Design the tip that turns water at 2.8 to 4.3 bar into a fine mist, at 0.6 to 1.1 ml/s and a mean droplet of 80 microns or less. It goes on a spout's nose, 7.6 across, with a ring barb 3.8 from the end. In the nose's end a post, 3.6 across, stands in the middle of a ring channel that brings the liquid and is 5.8 outside. The post's face is the foremost point of the nose. The tip passes a 10.4 hole in the head's cover, whose outer edge is 3.4 in front of the post's face, and should end about level with that edge. Pressure can reach 5 bar, which pushes the tip off with 23 N. 2,000,000 are needed a year.

Fine droplets at such low pressure call for a swirl. Three tangential grooves start over the ring channel and cross the post's face, which closes them. They narrow from 0.7 to 0.25 where they enter a swirl chamber 2 across. Grooves and chamber are 0.4 deep. The throats, 0.30 mm² in all, and a 0.35 orifice set the flow: with a coefficient of 0.34 at 3.5 bar, 0.34 × 0.096 mm² × 26.5 m/s = 0.87 ml/s, to be tested.

Acetal moulds such detail precisely and holds a press fit better than softer plastics. The bore is 7.5, so it grips the nose by 0.1, and a groove takes the barb against the 23 N.

The orifice is only 0.6 long and opens into a 4.6 recess that leaves the spray cone free. Outside, the tip is 10 across, widening to 10.2 for draft. All fine detail is on one core.

The model, in CadQuery:

```python
"""Nozzle. Its origin is the middle of its front face, and Z runs backward, onto the nose; the post's face lies at the height NOZZLE_FRONT."""

from math import radians, tan
import cadquery as cq

DRAFT = 0.6
SLOPE = tan(radians(DRAFT))
GRIP = 0.1  # on the diameter of press fits
RING = 0.12  # height of the ring barbs that keep press fits from working loose
NOZZLE_D = 10
RECESS_D = 4.6
ORIFICE_D = 0.35
NOZZLE_L = 9
NOZZLE_FRONT = 3.6
SWIRL_D = 2
SWIRL_DEPTH = 0.4
NOSE_D = 7.6
GROOVE_W, GROOVE_MOUTH, GROOVE_L = 0.25, 0.7, 2.6  # the width at which the grooves enter the swirl chamber sets the flow
NOSE_BARB = 3.8


def turn(*profile):
    """Revolves (radius, height) corners about the Z axis."""
    return cq.Workplane("XZ").polyline(profile).close().revolve(360, (0, 0, 0), (0, 1, 0))


def barb(d, crest):
    """The ring barb on a plug of diameter d, or its groove in a socket; the flank that holds lies upwards, at 30 degrees to strip"""
    root, tip = d / 2 - 0.2, d / 2 + RING
    return turn((root, crest - 1.9), (tip - 0.02, crest - 0.4), (tip, crest), (root, crest + 0.55))


r, bore, swirl, floor = NOZZLE_D / 2, (NOSE_D - GRIP) / 2, SWIRL_D / 2, NOZZLE_FRONT - SWIRL_DEPTH
outer, inner = swirl - 0.02, swirl - 0.02 - GROOVE_W  # the flanks of a groove at its throat

nozzle = turn(
    (ORIFICE_D / 2, floor - 0.6), (1, floor - 0.9), (RECESS_D / 2 - 0.3, floor - 0.9), (RECESS_D / 2, 0),
    (r, 0), (r + SLOPE * NOZZLE_L, NOZZLE_L), (bore + 0.25, NOZZLE_L),
    (bore, NOZZLE_L - 0.5), (bore, NOZZLE_FRONT), (swirl, NOZZLE_FRONT), (swirl, floor), (ORIFICE_D / 2, floor),
)
nozzle = nozzle.cut(barb(2 * bore, NOZZLE_FRONT + NOSE_BARB))
nozzle = nozzle.faces("<Z").edges(cq.selectors.RadiusNthSelector(-1)).fillet(0.4)

# tangential grooves, which narrow to their throat at the chamber's wall
groove = (
    cq.Workplane("XY", origin=(0, 0, floor))
    .polyline([(inner, 0), (outer, 0), (outer, GROOVE_L), (outer - GROOVE_MOUTH, GROOVE_L), (inner, 0.7)])
    .close()
    .extrude(SWIRL_DEPTH)
)
for angle in (0, 120, 240):
    nozzle = nozzle.cut(groove.rotate((0, 0, 0), (0, 0, 1), angle))

result = nozzle
```
